Roof and operator's desk of a robot cabinet, above live electrics. Datum: the arm's axis, x towards the operator, y across.

- Walls: outside y ±215 mm, rear face x −470, front face x 1210 with 50 mm corner radii. Their tops are level to x 810, then fall at 39°.
- The arm's pedestal comes through with a plate 276 mm square, corners 6 mm; it must not touch the roof, and the gap gets sealant.
- Touch screen: bezel 280 × 332 mm, cut-out 240 × 292, four M4 screws at 260 × 312.
- A stop button, three push buttons, and a lamp and a button for each of two pallets, all for 22.5 mm holes; lamps 74 mm across.
- Service box: 250 mm along x and 200 mm across, its open side down on the roof; M5 screws at x −343 and −183, with a grommet for a 25.5 mm hole midway between.
- Hose conduit: M25 at x 162, y −70.
- IP54; hands rest on the edges. 200 a year.

A seam between roof and desk would lie right above the electrics, so both are one sheet, laser-cut from 2 mm DC01 and bent once by 39°. At the rear it runs 4 mm past the wall as a drip edge.

The window for the pedestal is 280 mm square, 2 mm clear all round. The arm's forces stay out of the sheet, and the gap is narrow enough to fill. Centred on its screws, the service box spoils this: it reaches to x −138, 2 mm past the window's edge, so its front side covers the gap for 200 mm and has no clearance to the pedestal's plate. The brief sets the places of the roof's three holes, so they stay, and the box moves on its screws. Its designer is asked to put the two screw holes in the box 10 mm nearer its front, 35 mm from the front end and 55 mm from the rear; the box then ends at x −148, 8 mm short of the window.

On the desk the screen's middle is 195 mm down the slope and the four buttons sit in a row at 438 mm, 88 mm apart, below the bezel's edge at 335 mm. The lamps stand on the roof at y ±108, each with its button in front, so each pair is on its pallet's side.

Cut square to a slope, the front corners must be elliptical to follow the round wall: 50 / cos 39° = 64 mm by 50 mm. The upper edges all round and the lower edge of the lip are broken by 0.4 mm, and the panel is welded on and powder-coated.

CAD program (build123d, mm):

```python
"""Top panel."""

import math
from build123d import *

CLEAR = {3: 3.4, 4: 4.5, 5: 5.5, 6: 6.6, 8: 9, 10: 11, 12: 13.5, 16: 17.5, 20: 22}
EDGE_BREAK = 0.4  # on the cut edges that a hand meets
REAR_X, FRONT_X, HALF_WIDTH, TOP_Z, SLOPE_X, SLOPE_ANGLE = -470, 1210, 215, 1340, 810, 39
SHEET = 2
BEND_R = 2
CORNER_R = 50
ROOF_LIP = 4
SCREEN_CUT = (240, 292)
SCREEN_DOWN = 195
SCREEN_SCREWS = (130, 156)
PANEL_HOLE, BUTTON_DOWN, BUTTON_PITCH = 22.5, 438, 88
LAMP_X, LAMP_BUTTON_X, LAMP_Y = 560, 680, 108
BOX_X = -263  # midway between the service box's screws, not the middle of the box
BOX_POST_X = 80
CONDUIT_HOLE = 25.5
CONDUIT_FROM = (162, -70)
CROWN = 276
CROWN_CORNER = 6
CROWN_GAP = 2
DOWN = (Align.CENTER, Align.CENTER, Align.MAX)
CUT = Mode.SUBTRACT
Z = Vector(0, 0, 1)


def frame(origin, z, x):
    return Location(Plane(Vector(origin), x_dir=x, z_dir=z))


def polar(r, angle):
    return r * math.cos(math.radians(angle)), r * math.sin(math.radians(angle))


def corners(x, y):
    return [(x, y), (-x, y), (-x, -y), (x, -y)]


def drilled(places, d, depth, above=0):
    with Locations(*[at * Pos(0, 0, above) for at in places]):
        Cylinder(d / 2, depth + above, align=DOWN, mode=CUT)


def shifted(points, by, closed=True):
    """Straight edges moved to their left."""
    p = [Vector(*q) for q in points]
    normals = [Z.cross(b - a).normalized() for a, b in zip(p, p[1:] + p[:1] if closed else p[1:])]
    pairs = zip(normals[-1:] + normals[:-1], normals) if closed else zip(normals[:1] + normals, normals + normals[-1:])
    moved = [q + (m + n) * (by / (1 + m.dot(n))) for q, (m, n) in zip(p, pairs)]
    return [(q.X, q.Y) for q in moved]


def bent_section(points, t, r, plane):
    """Sheet that lies to the left of a line, with inside radius r at each corner."""
    inner = shifted(points, t, closed=False)
    with BuildSketch(plane) as section:
        with BuildLine():
            Polyline(*points, *inner[::-1], close=True)
        make_face()
        for k in range(1, len(points) - 1):
            a, b, c = (Vector(*q) for q in points[k - 1:k + 2])
            left = (b - a).cross(c - b).Z > 0
            for corner, radius in ((inner[k], r if left else r + t), (points[k], r + t if left else r)):
                fillet(section.vertices().sort_by_distance((*corner, 0))[0], radius)
    return section.sketch


def windows(places, size, depth, corner=3):
    """Rectangular cut-outs with round corners."""
    with BuildSketch(*[Plane(at) for at in places]) as cut:
        RectangleRounded(*size, corner)
    extrude(cut.sketch, -depth, mode=CUT)


SLOPE_COS, SLOPE_SIN = polar(1, SLOPE_ANGLE)
SLOPE = frame((SLOPE_X, 0, TOP_Z), (SLOPE_SIN, 0, SLOPE_COS), (SLOPE_COS, 0, -SLOPE_SIN))
SLOPE_LENGTH = (FRONT_X - SLOPE_X + SHEET * SLOPE_SIN) / SLOPE_COS
SCREEN_AT = SLOPE * Pos(SCREEN_DOWN, 0)
BUTTONS = [SLOPE * Pos(BUTTON_DOWN, (k - 1.5) * BUTTON_PITCH) for k in range(4)]
LAMPS, LAMP_BUTTONS = ([Pos(x, side * LAMP_Y, TOP_Z) for side in (-1, 1)] for x in (LAMP_X, LAMP_BUTTON_X))
BOX_POSTS = [Pos(BOX_X + side * BOX_POST_X, 0, TOP_Z) for side in (-1, 1)]
dressed = True

end = (SLOPE * Pos(SLOPE_LENGTH, 0)).position
run = CORNER_R / SLOPE_COS
with BuildPart() as part:
    extrude(bent_section([(end.X, end.Z), (SLOPE_X, TOP_Z), (REAR_X - ROOF_LIP, TOP_Z)], SHEET, BEND_R, Plane.XZ), HALF_WIDTH, both=True)
    for side in (-1, 1):  # the corners follow the round front wall
        with BuildSketch(Plane(SLOPE * Pos(SLOPE_LENGTH - run, side * (HALF_WIDTH - CORNER_R)))):
            with Locations((run, side * CORNER_R)):
                Rectangle(2 * run, 2 * CORNER_R)
            Ellipse(run, CORNER_R, mode=CUT)
        extrude(amount=-SHEET, mode=CUT)
    if dressed:  # all round the upper face, and under the lip
        upper = [face for face in part.faces() if face.normal_at().Z > SLOPE_COS - 0.01]
        rim = [edge for face in upper for edge in face.edges() if sum(edge in other.edges() for other in upper) == 1]
        chamfer([*rim, part.edges().group_by(Axis.X)[0].sort_by(Axis.Z)[0]], EDGE_BREAK)
    windows([Pos(0, 0, TOP_Z)], (CROWN + 2 * CROWN_GAP,) * 2, SHEET, CROWN_CORNER + CROWN_GAP)
    windows([SCREEN_AT], SCREEN_CUT, SHEET)
    drilled([SCREEN_AT * Pos(x, y) for x, y in corners(*SCREEN_SCREWS)], CLEAR[4], SHEET)
    drilled(BUTTONS + LAMPS + LAMP_BUTTONS, PANEL_HOLE, SHEET)
    drilled(BOX_POSTS, CLEAR[5], SHEET)
    drilled([Pos(BOX_X, 0, TOP_Z), Pos(*CONDUIT_FROM, TOP_Z)], CONDUIT_HOLE, SHEET)

result = part.part
```
